- Turns 12 mm of piston travel into 10 mm of travel at three gripper jaws, pulling and pushing. Heights count from the floor of the guide space; the piston is up.
- Jaws: at 120°, each with a T-slot that slopes 40° from the axis, outward going down. Its outer face is 31.5 mm from the axis at 12.5 mm height. The slot is 8.5 mm wide and 4 mm deep behind lips 4 mm thick, which leave a 4.5 mm gap.
- The cover closes the space at 24 mm.
- Bush on the axis: 16 mm bore, 24 mm outside, from −8.5 to 3.5 mm. It also holds an O-ring that seals on this part.
- Piston: a 16 mm socket with its floor at −11 mm; an M8 screw enters from below by 13 mm.
- Force: 3,280 N down, 3,440 N up.
- Greased. 400 a year.

The space is 24 mm high and 12 mm of it is travel. A head 11 mm high keeps 0.5 mm clear at floor and cover.

I make the part from 42CrMo4, turned from bar with the three hooks milled by indexing, then hardened and ground. Hooks and shank both slide, and the shank is also the seal's track: 15.93 mm across and 23.5 mm long, tapped M8 in its end.

Each hook is a T, 7.5 mm wide on a 3.5 mm web, with 0.04 mm of play in the slot's depth. A third of the pull gives 3,280 / 3 / sin 40° = 1,700 N across the slope, or about 35 MPa of mean tension in a web 14 mm long. The roots have a 0.5 mm radius, and they are a weak place if one jaw takes everything.

The neck above the hollow, where each hook joins the hub, is weaker still. At 14 mm from the axis it is 7 mm high, 8.4 mm wide in its lower 3.8 mm and 3.5 mm wide above, which gives 43 mm² and a section modulus of 53 mm³ at its underside and 36 mm³ at its top. When the part pulls, the hook's load has its middle 7.7 mm further out and 1.3 mm below the neck's centroid: 1,093 N × 7.7 mm + 1,303 N × 1.3 mm = 10.1 Nm. With 30 MPa of mean tension, that makes 220 MPa of tension at the underside and 250 MPa of compression at the top.

Pushing is worse, since the load then lies on the hook's outer face, with its middle 12.4 mm further out and 0.7 mm below the centroid: 1,147 N × 12.4 mm + 1,367 N × 0.7 mm = 15.2 Nm, or 420 MPa of bending at the top, less 30 MPa of mean compression. That is 390 MPa of tension, and 1,170 MPa if one jaw takes everything. 42CrMo4 must therefore be hardened and tempered to a yield strength of at least 1,300 MPa, at about 45 HRC, which it reaches in this thickness and which leaves a factor of 1.1.

The underside is hollowed 4 mm deep round the bush, so that the hooks can go down past it. There the shank ends in a slim cone, which keeps an edge out of the bush.

The model, in CadQuery:

```python
"""Wedge. Three T-shaped hooks on a hub, and a shank that is bearing and seal track

The part's z = 0 is the underside of the head, 12.5 mm above the floor of the guide space with the piston up.
DECK_Z, LID_TOP_Z, ROOF_Z and WEDGE_Z count from the gripper's base, 34 mm below that floor.
"""

import math
import cadquery as cq

ARM_ANGLES = (0, 120, 240)
SIDES = (1, -1)
COARSE = {2.5: 0.45, 3: 0.5, 4: 0.7, 5: 0.8, 6: 1.0, 8: 1.25}  # ISO 261 pitches
DRILL_POINT = 140
DECK_Z = 58
TRAVEL = 12
LID_TOP_Z = 6
PISTON_H = 9
SOCKET_DEPTH = 4
PISTON_SCREW = 8
PISTON_THREAD = 15
ROOF_Z = LID_TOP_Z + PISTON_H + TRAVEL
ROD_D, ROD_PLAY = 16, 0.07  # pressing the bush in takes 0.02 of the play
HOOK_ANGLE = 40
HOOK_W, HOOK_T, HOOK_PLAY, WEB_W = 7.5, 4, 0.04, 3.5
HOOK_AT = 31.5  # where the slanted face meets the underside of the head
HOOK_ROOT_R, HOOK_LEAD = 0.5, 0.5
HEAD_D, HEAD_H, HUB_D, HUB_BLEND_R = 61, 11, 20, 20
HUB_ROOM_D, HUB_ROOM_W, HUB_ROOM_H, HUB_ROOM_R = 32.2, 8, 4, 2  # the hooks reach below the hub, round the bush
RUN_OUT_ANGLE, RUN_OUT_L = 8, HUB_ROOM_H - HUB_ROOM_R  # the ground shank ends in a slim cone, so that no edge runs in the bush
RUN_OUT_D = ROD_D - ROD_PLAY - 2 * RUN_OUT_L * math.tan(math.radians(RUN_OUT_ANGLE))
LIP_T, LIP_ROOM = 4, 0.4
WEDGE_Z = DECK_Z - 0.5 - HEAD_H
SHANK_L = WEDGE_Z - (ROOF_Z - SOCKET_DEPTH)
SHANK_LEAD = (0.4, 1.0)


def polar(radius, angle):
    return radius * math.cos(math.radians(angle)), radius * math.sin(math.radians(angle))


def core_d(thread):
    return {8: 6.8}.get(thread, round(thread - COARSE[thread], 2))


def core_depth(thread, depth):
    """A blind hole is drilled two pitches deeper than it is tapped."""
    return depth + 2 * COARSE[thread]


def point_length(d):
    return d / 2 / math.tan(math.radians(DRILL_POINT / 2))


def turned(profile):
    """A solid of revolution about Z from (radius, z) corners."""
    return cq.Workplane("XZ").polyline(profile).close().revolve(360, (0, 0, 0), (0, 1, 0))


def tapped(thread, depth):
    """The room of a blind tapped hole below z = 0."""
    core, bottom = core_d(thread), core_depth(thread, depth)
    return turned([(0, 0), (0, -bottom - point_length(core)), (core / 2, -bottom), (core / 2, -depth), (thread / 2, -depth), (thread / 2, 0)])


def hook_plane(x, z):
    """The plane of a hook's outer face through (x, z): its X runs down the slope, its Z points outward."""
    slope, level = polar(1, HOOK_ANGLE - 90), polar(1, HOOK_ANGLE)
    return cq.Plane(origin=(x, 0, z), xDir=(slope[0], 0, slope[1]), normal=(level[0], 0, level[1]))


WEDGE_HOOK = hook_plane(HOOK_AT, 0)


def along_hook(width, depth):
    """A long bar below a hook's plane, with round corners: the room that a slot along the slope takes."""
    return (
        cq.Workplane("XY")
        .box(4 * HEAD_H, width, depth)
        .edges("|X")
        .fillet(HOOK_ROOT_R)
        .translate((0, 0, -depth / 2))
    )


def wedge_blank(reach):
    """The hub with its three arms, blended into each other."""
    return (
        cq.Workplane("XY")
        .circle(HUB_D / 2)
        .extrude(HEAD_H)
        .polarArray(reach / 2, 0, 360, len(ARM_ANGLES))
        .box(reach, HOOK_W, HEAD_H, centered=(True, True, False))
        .edges("|Z")
        .filter(lambda e: abs(math.hypot(e.Center().x, e.Center().y) - HUB_D / 2) < 1e-4)
        .fillet(HUB_BLEND_R)
    )


rod = (ROD_D - ROD_PLAY) / 2
wedge = (
    wedge_blank(HOOK_AT)
    .intersect(cq.Workplane("XY").circle(HEAD_D / 2).extrude(HEAD_H))
    .faces("<Z")
    .edges()
    .chamfer(HOOK_LEAD)
)

outside = cq.Workplane("XY").box(3 * HEAD_H, 2 * HOOK_W, HEAD_H, centered=(True, True, False)).val()
slot = along_hook(HOOK_W, LIP_T + LIP_ROOM).val()
for arm in ARM_ANGLES:
    hook = cq.Location((0, 0, 0), (0, 0, 1), arm) * cq.Location(WEDGE_HOOK)
    wedge = wedge.cut(outside.moved(hook * cq.Location((-HEAD_H / 2, 0, -HOOK_PLAY / 2))))
    for side in SIDES:
        wedge = wedge.cut(slot.moved(hook * cq.Location((-HEAD_H, side * (WEB_W + HOOK_W) / 2, HOOK_PLAY / 2 - HOOK_T))))

room = (
    cq.Workplane("XZ")
    .moveTo(0, 0)
    .lineTo(HUB_ROOM_D / 2, 0)
    .lineTo(HUB_ROOM_D / 2, HUB_ROOM_H - HUB_ROOM_R)
    .tangentArcPoint((-HUB_ROOM_R, HUB_ROOM_R))
    .lineTo(HUB_ROOM_D / 2 - HUB_ROOM_W + HUB_ROOM_R, HUB_ROOM_H)
    .tangentArcPoint((-HUB_ROOM_R, -HUB_ROOM_R))
    .lineTo(0, RUN_OUT_L)
    .close()
    .revolve(360, (0, 0, 0), (0, 1, 0))
)
shank = turned([(0, -SHANK_L), (rod - SHANK_LEAD[0], -SHANK_L), (rod, SHANK_LEAD[1] - SHANK_L), (rod, 0), (RUN_OUT_D / 2, RUN_OUT_L), (0, RUN_OUT_L)])
screw_hole = tapped(PISTON_SCREW, PISTON_THREAD).rotate((0, 0, 0), (1, 0, 0), 180).translate((0, 0, -SHANK_L))

result = wedge.cut(room).union(shank).cut(screw_hole)
```
